Design the long shaft that takes drive from the elbow of a handling arm to its wrist. It runs inside another turning shaft, whose bore is 21 mm between 45 and 1102 mm from your shaft's rear end, our datum.

From the rear it carries a 17 × 35 × 10 mm ball bearing at 0 to 10 mm, then a gear wheel with a 17 mm bore at 10 to 43 mm. That wheel has its own bearing at 34 to 43 mm. At the front, a mitre gear with a 16.985 mm bore sits from 1103 to 1130 mm, supported by a bearing at 1105 to 1112 mm. The gear is already in the wrist when the wrist is fitted, so it must slide onto your shaft. Both gears have keyways for 5 × 5 × 16 mm keys.

Peak torque is 45 N m, and speed reaches 1500 rpm. A 41:1 reducer follows. 300 a year.

The bore round the shaft and the rear bearing both point to 17 mm. That leaves 2 mm all round for sag and whirl. Taken as pinned over the free 1070 mm, the shaft sags 0.35 mm and whirls at about 1800 rpm, against 1500 in use. That margin is thin, so a run-up test is needed.

A plain bar does the job: 42CrMo4, sawn from drawn stock, ground, with two keyseats milled 3 mm deep. Where a keyseat leaves about 14 mm of sound section, 45 N m gives some 84 MPa in shear. The shaft twists about 4° at peak, which the reducer cuts to 0.1° at the tool.

One nominal diameter is ground to three fits. The first 10 mm are 17.01 for the bearing, the next 33 mm are 17.025 for the pressed wheel, and the rest is 16.96, so the mitre gear slides on. The keyseats are centred at 26 and 1117 mm, under the two gears.

Both ends have a 1 mm chamfer at 45°, to lead the bearing on at the rear and the mitre gear at the front. A square, sharp end would scrape the bearing's bore, which is 0.01 mm smaller than its seat, and catch on the gear, which has only 0.025 mm of play. The bearing keeps 9 mm of its seat, and the front chamfer ends 3 mm short of the keyseat.

The model, in build123d:

```python
"""Inner shaft. z runs forward along its axis; its rear end, the brief's datum, lies at z = 128."""

from collections import namedtuple
from build123d import *

FOREARM_LENGTH = 1280
X = Vector(1, 0, 0)
Z = Vector(0, 0, 1)
SNUG = 0.01  # of a rolling bearing's turning ring
PLAY = 0.04  # of a pilot or slip fit, taken off the shaft
LEAD_IN = 1  # chamfer at both ends, for the rear bearing and the mitre gear
SUBTRACT = Mode.SUBTRACT


def press(d):
    """A shaft that is pressed into a ground or bored hole of d: twice the scatter of the two."""
    return d + (0.025 if d <= 18 else 0.04 if d <= 50 else 0.07)


def at(point, out=Z, along=None):
    """A place on a face: its z points out of the face."""
    return Location(Plane(point, x_dir=along or (X if abs(Vector(out).Z) > 0.99 else Z), z_dir=out))


def slab(face, z0, z1, places=(Pos(),), edge=0, draft=0, mode=Mode.ADD):
    """Extrudes an outline from z0 to z1 at each place, with its two rims rounded to edge."""
    with BuildPart(mode=Mode.PRIVATE) as piece:
        extrude(Pos(0, 0, z0) * face, z1 - z0, dir=Z, taper=draft)
        if edge:
            ends = piece.faces().filter_by(Plane.XY)
            fillet(ends.edges(), edge)
    add([p * piece.part for p in places], mode=mode)


def rod(d, z0, z1, places=(Pos(),), mode=Mode.ADD):
    add([p * Solid.make_cylinder(d / 2, z1 - z0, Plane.XY.offset(z0)) for p in places], mode=mode)


Key = namedtuple("Key", "w h length seat")  # DIN 6885 A; seat: its depth in the shaft
SMALL_KEY = Key(5, 5, 16, 3)
BEARINGS = {"6003": (17, 35, 10), "6203": (17, 40, 12), "6806": (30, 42, 7), "6906": (30, 47, 9), "6909": (45, 68, 12), "6010": (50, 80, 16), "6013": (65, 100, 18)}


def key_outline(key):
    return Face(Wire([Edge.make_line((a * (key.w - key.length) / 2, -a * key.w / 2), (a * (key.length - key.w) / 2, -a * key.w / 2)) for a in (1, -1)]
                     + [Edge.make_three_point_arc((a * (key.length - key.w) / 2, -key.w / 2), (a * key.length / 2, 0), (a * (key.length - key.w) / 2, key.w / 2)) for a in (1, -1)]))


def key_place(key, d, z):
    """The floor of a keyseat on a shaft's +x side."""
    return at((d / 2 - key.seat, 0, z), X)


REAR_BEARING_X = 128
INNER_D = 17
Shaft = namedtuple("Shaft", "d bore z0 seat z1 key keys")  # z0 to seat: the rear bearing's seat, if there is one, then the pressed wheel's
INNER_SHAFT = Shaft(INNER_D, 0, REAR_BEARING_X, 171, FOREARM_LENGTH - 23, SMALL_KEY, (154, FOREARM_LENGTH - 35))


def shaft_keys(s):
    return [key_place(s.key, s.d, z) for z in s.keys]


def shaft_fits(s):
    """(diameter, from, to) of the rear bearing's seat, if there is one, the wheel's seat and the sliding length."""
    wheel_from = s.z0 + BEARINGS["6003"][2] * (s is INNER_SHAFT)
    return [(d, z0, z1) for d, z0, z1 in ((s.d + SNUG, s.z0, wheel_from), (press(s.d), wheel_from, s.seat), (s.d - PLAY, s.seat, s.z1)) if z1 > z0]


s = INNER_SHAFT

with BuildPart() as shaft:
    for length in shaft_fits(s):
        rod(*length)
    rims = shaft.edges().sort_by(Axis.Z)
    chamfer([rims[0], rims[-1]], LEAD_IN)
    if s.bore:
        rod(s.bore, s.z0, s.z1, mode=SUBTRACT)
    slab(key_outline(s.key), 0, 10, shaft_keys(s), mode=SUBTRACT)

result = shaft.part
```
